Over the tubes of a bench bath shuts this cover, which carries a heated plate at 105 °C and whose outside should stay under 60 °C. Taking the centre of its rim as origin when shut (y back, z up, mm), it rests on an 85 x 62 step round a 79 x 54.5 collar that rises to z 4, clears tubes that reach z 20.9, and turns about y 36, z 3.5 on 3 mm pins whose plain ends project from a post 60.2 wide and 4.5 in radius, until two ribs at x ±20 stop it at 105°. The plate is 78.5 x 55.5 x 1 with M3 screws, heads 1.65 high, at (±34, ±17.5) and 6 mm of foam behind it; four thin wires go from its rear, at x 0, down into the hollow post. Production is 3,000 a year, and the cover is wiped with ethanol.

Polycarbonate keeps its shape near a 105 °C plate, and a deep box with a hinge is a normal moulding. The walls are 2 mm with 1° of draft.

The height follows from the tubes. The plate's face is at 23 mm, so its screw heads pass 0.45 mm over the tallest ones. The plate and 6 mm of foam then reach 30 mm, and the roof ends at 32 mm. Four 7 mm bosses take heat-set inserts. They also carry heat to the roof, an estimated 68 °C over each, which misses the 60 °C target there. The roof must rise by 8 mm, with LID_H at 40: each boss then has 11 mm of plastic between its 3 mm insert and the roof, where it now has 3, and 8 mm of air lies over the foam. That should bring the roof to about 48 °C, and to 55 °C over the bosses, which is to be measured on a first lid.

The hinge lug is 66 mm wide with 2.5 mm cheeks, which leaves 0.4 mm on each side of the post, and has 3.3 mm pin holes. Webs back the lug where it meets the ribs. A small saddle clamps the wires to the plate. Their 3.5 mm way into the lug slants, so it is drilled from inside after moulding.

CAD program (build123d, mm):

```python
"""Lid."""

from functools import cache
from build123d import *

CORE_DRAFT = 0.5  # the lug, its hollow, its webs and the saddle
STEP_W, STEP_D, STEP_Z = 85, 62, 108.5  # the step on which the lid shuts; STEP_Z and HINGE_Z are heights above the bench, and the lid is drawn from its rim at z = 0
RIB = 1.2
INSERT_BOSS_D, INSERT_D = 7, 4  # M3 heat-set inserts
LID_H = 32
LID_WALL = 2
LID_R = 3
LID_DRAFT = 1
LUG_W, LUG_H, LUG_FOOT, LUG_HEAD, CHEEK, LUG_WALL, LUG_CUT = 66, 29.5, 9, 4, 2.5, 1.5, 10.5
HINGE_Y = 36
HINGE_Z = 112
PIN_HOLE = 3.3
STOP_X = 20
PLATE_T = 1
PLATE_Z = 23
PLATE_SCREWS = (68, 35)
WIRE_HOLE, WIRE_DEPTH, WIRE_Z, WIRE_SLANT = 3.5, 5.6, 25, 28  # drilled from inside, past the front rim
SADDLE_Y, SADDLE_W, SADDLE_T, SADDLE_BORE = 22.5, 7, 1.4, 1.7
UP = (Align.CENTER, Align.CENTER, Align.MIN)
LUG_BACK = Plane((0, STEP_D / 2 + LUG_FOOT, 0), (1, 0, 0), (0, LUG_H, LUG_FOOT - LUG_HEAD))
WIRE_WAY = Plane((0, STEP_D / 2 - LID_WALL, WIRE_Z)).rotated((WIRE_SLANT - 90, 0, 0)).offset(-2)
LID_SCREWS = [(x * PLATE_SCREWS[0] / 2, y * PLATE_SCREWS[1] / 2) for x in (-1, 1) for y in (-1, 1)]


@cache
def lid_room():
    """The hollow of the lid, and that of its lug, which takes the hinge post and the wires."""
    back = [(STEP_D / 2 + LUG_FOOT - LUG_WALL - (LUG_FOOT - LUG_HEAD) * z / LUG_H, z) for z in (LUG_CUT, LUG_H - LUG_WALL)]
    with BuildPart() as room:
        with BuildSketch():
            with Locations((0, STEP_D / 2 + 10)):
                Rectangle(LUG_W - 2 * CHEEK, 20)
        extrude(amount=LUG_H - LUG_WALL, taper=CORE_DRAFT)
        with BuildSketch(Plane.YZ):
            Polygon((0, 0), (STEP_D, 0), (STEP_D, LUG_CUT), *back, (0, LUG_H - LUG_WALL), align=None)
        extrude(amount=LUG_W, both=True, mode=Mode.INTERSECT)
        with BuildSketch(Plane.XY.offset(LUG_CUT)):  # webs behind the places where the open lid rests
            with Locations((-STOP_X, HINGE_Y), (STOP_X, HINGE_Y)):
                Rectangle(RIB, 2 * LUG_FOOT)
        extrude(amount=LUG_H, taper=-CORE_DRAFT, mode=Mode.SUBTRACT)
        with BuildSketch():
            RectangleRounded(STEP_W - 2 * LID_WALL, STEP_D - 2 * LID_WALL, 1.2)
        extrude(amount=LID_H - LID_WALL, taper=LID_DRAFT)
    return room.part


drilled = True

room, boss_z = lid_room(), PLATE_Z + PLATE_T
with BuildPart() as lug:
    with BuildSketch():
        with Locations((0, STEP_D / 2 + LUG_FOOT / 2)):
            Rectangle(LUG_W, LUG_FOOT + 4)
    extrude(amount=LUG_H, taper=CORE_DRAFT)
    split(bisect_by=LUG_BACK, keep=Keep.BOTTOM)
    fillet(lug.edges().filter_by(Axis.X).group_by(Axis.Z)[-1].sort_by(Axis.Y)[-1], 1.5)
with BuildPart() as lid:
    with BuildSketch():
        RectangleRounded(STEP_W, STEP_D, LID_R)
    extrude(amount=LID_H, taper=LID_DRAFT)
    fillet(lid.edges().group_by(Axis.Z)[-1], 2)
    add(lug.part)
    add(room, mode=Mode.SUBTRACT)
    with Locations((0, 0, boss_z)), Locations(*LID_SCREWS):  # for heat-set inserts
        Cone(INSERT_BOSS_D / 2, INSERT_BOSS_D / 2 + 0.15, LID_H - LID_WALL - boss_z, align=UP)
        Cylinder(INSERT_D / 2, LID_H - LID_WALL - boss_z, align=UP, mode=Mode.SUBTRACT)
    with BuildSketch(Plane((0, SADDLE_Y, boss_z))):  # a saddle clamps the heater's wires to the plate
        Rectangle(SADDLE_W, SADDLE_T)
    extrude(amount=LID_H - LID_WALL - boss_z, taper=-CORE_DRAFT)
    with Locations((0, SADDLE_Y, boss_z)):
        Box(SADDLE_BORE, 2 * SADDLE_T, SADDLE_BORE, align=UP, mode=Mode.SUBTRACT)
    with Locations(Pos(0, HINGE_Y, HINGE_Z - STEP_Z) * Rot(0, 90, 0)):
        Cylinder(PIN_HOLE / 2, STEP_W, mode=Mode.SUBTRACT)
    if drilled:  # the heater's wires pass into the lug
        with Locations(WIRE_WAY):
            Cylinder(WIRE_HOLE / 2, WIRE_DEPTH, align=UP, mode=Mode.SUBTRACT)

result = lid.part
```
